The centre shaft of a lapping machine stands in a ball bearing, which is let into a gear plate from above. Something must keep that bearing from being drawn out upward.

- Bearing: 55 mm outside, flush with the plate's top; only its outer ring may be touched. It sits 0.01 mm tight.
- A gear wheel on the shaft turns above it. Its neck, 46 mm across, comes down to 1 mm above the bearing, and its underside is 15 mm above the plate.
- The plate is steel, 20 mm thick. The nut of a sensor stands on it from 72 mm off the axis.
- Upward pull: 1,610 N, if the air cylinder lifts at 0.7 MPa with a roller jammed in the shaft's drum (2,950 N less the head's 1,340 N).
- Gear grease, no slurry.
- We build 60 machines a year, with one of these in each.

A fit of 0.01 mm is no hold against 1,610 N, so the outer ring needs a stop over it. A flat ring does this, as bearing and plate are flush.

The bore is a compromise between two neighbours. At 48 mm it clears the turning neck by 1 mm all round and still covers the outer ring by 3.5 mm.

Three M5 screws on a 72 mm circle hold it, about 540 N each. There they have 6 mm of plate between their threads and the bearing's seat. The outside, 90 mm, leaves 6.25 mm beyond the holes and stays well inside the sensor's nut.

The ring is 5 mm thick, and with the 5 mm heads of the screws it stands 10 mm high, 5 mm under the wheel. It is cut from mild steel plate, tumbled to take off the burr, and blackened.

The part in build123d (millimetres):

```python
"""Foot retainer."""

from math import cos, dist, radians, sin
from build123d import *

EDGE = 0.5
CLEAR = {3: 3.4, 4: 4.5, 5: 5.5, 6: 6.6, 8: 9, 10: 11, 12: 13.5, 16: 17.5}
CUT = Mode.SUBTRACT


def polar(r, angle):
    return r * cos(radians(angle)), r * sin(radians(angle))


def circle_of(count, r, start=0):
    return [polar(r, start + 360 * k / count) for k in range(count)]


RETAINER_SCREWS = circle_of(3, 36, 90)
RETAINER_T = 5
FOOT_RETAINER = (48, 90)


def outline(points, plane=Plane.XY):
    """A polygon; a third number rounds that corner."""
    with BuildSketch() as sketch:
        Polygon(*[p[:2] for p in points], align=None)
        for p in points:
            if len(p) > 2 and p[2]:
                fillet(sketch.vertices().sort_by_distance((p[0], p[1], 0))[0], p[2])
    return plane * sketch.sketch


def rounds(d, start, end, places=((0, 0),), plane=Plane.XY, mode=Mode.ADD):
    with Locations(*[plane.location * Pos(*p, (start + end) / 2) for p in places]):
        Cylinder(d / 2, abs(end - start), mode=mode)


def holes(d, start, end, places=((0, 0),), plane=Plane.XY):
    rounds(d, start, end, places, plane, CUT)


def turned(profile, edge=EDGE, mode=Mode.ADD, leads=None):
    """Revolves (radius, height) points about Z, with the square outer corners chamfered; leads gives single points a chamfer of their own."""
    ring = [Vector(p[0], p[1]) for p in profile]
    hand = sum(a.cross(b).Z for a, b in zip(ring, ring[1:] + ring[:1]))
    points = []
    for k, p in enumerate(ring):
        come, go = p - ring[k - 1], ring[(k + 1) % len(ring)] - p
        room, lead = min(come.length, go.length), (leads or {}).get(profile[k])
        size = edge * (room > 2.5 * edge) if lead is None else room if room < 1.2 * lead else lead
        if size and p.X > 0 and len(profile[k]) == 2 and abs(come.dot(go)) < 1e-6 and come.cross(go).Z * hand > 0:
            points += [tuple(p - come.normalized() * size)[:2], tuple(p + go.normalized() * size)[:2]]
        else:
            points.append(profile[k])
    revolve(outline([p for k, p in enumerate(points) if dist(p[:2], points[k - 1][:2]) > 1e-6], Plane.XZ), Axis.Z, mode=mode)


def stepped(start, outside, bore=0, zero=0, edge=EDGE):
    """A turned body that rises from start in steps of (diameter, up to), outside and in its bore; zero is the height of its origin.
    Two more numbers on a step are the chamfers at its lower and upper end."""
    def side(steps):
        lows = [start] + [step[1] for step in steps]
        return [((d / 2, z - zero), lead) for (d, top, *leads), low in zip(steps, lows) for z, lead in zip((low, top), leads or (None, None))]
    points = side(outside) + side(bore if isinstance(bore, list) else [(bore, outside[-1][1])])[::-1]
    turned([p for p, lead in points], edge, leads=dict(points))


with BuildPart() as part:
    stepped(0, [(FOOT_RETAINER[1], RETAINER_T)], FOOT_RETAINER[0], edge=0)
    holes(CLEAR[5], 0, RETAINER_T, RETAINER_SCREWS)

result = part.part
```
